We need the four-sided wall of a vacuum oven's chamber, open at both ends. Inside it must measure 300 mm wide and 275 mm high, and it is 296 mm long.

Measured from its front end, stiffening hoops 4 mm thick are welded round the outside at 35, 122 and 209 mm. A flat sealing ring closes on the front end and a back wall on the rear end; ring, hoops and back wall will be cut to follow your corners. Shelf rails are welded to the sides inside, and flat heaters lie against the outside.

The full atmosphere, 0.101 MPa, presses from outside while the wall is at 250 °C. Keep a factor of 2. Water and solvent vapours touch the inside, and users wipe it with alcohol. Yearly need: 1,000.

The wall has to resist vapour, heat and outside pressure, and come clean with a cloth. Stainless 304 does this bare, with no coating to flake into samples.

The hoops leave clear panels of at most 83 mm. As a strip fixed at both edges, 2.5 mm sheet there sees 0.101 × 83² / (2 × 2.5²) = 56 MPa. 304 keeps about 120 MPa at 250 °C, a factor of 2.1. A 2 mm wall would see 87 MPa and miss it.

The corners have a 25 mm inside radius, ten times the thickness. They bend gently and leave no crevice for residue. Four separate walls would need four long welds that must all be vacuum tight. One strip, bent round and closed on itself, needs one. The flats between the corners stay plain, so that heaters and rails lie flush.

The model, in build123d:

```python
"""Liner."""

from build123d import *

ROOM_W, ROOM_H, ROOM_D, ROOM_R = 300, 275, 300, 25
WALL = 2.5
PLATE_T = 4
LINER_D = ROOM_D - PLATE_T


def round_room(by):
    """Width, height and corner radius of an outline that stands off the chamber's inside."""
    return ROOM_W + 2 * by, ROOM_H + 2 * by, ROOM_R + by


inner = 0
outer = WALL
length = LINER_D

with BuildPart() as piece:
    with BuildSketch():
        RectangleRounded(*round_room(outer))
        RectangleRounded(*round_room(inner), mode=Mode.SUBTRACT)
    extrude(amount=length)

result = piece.part
```
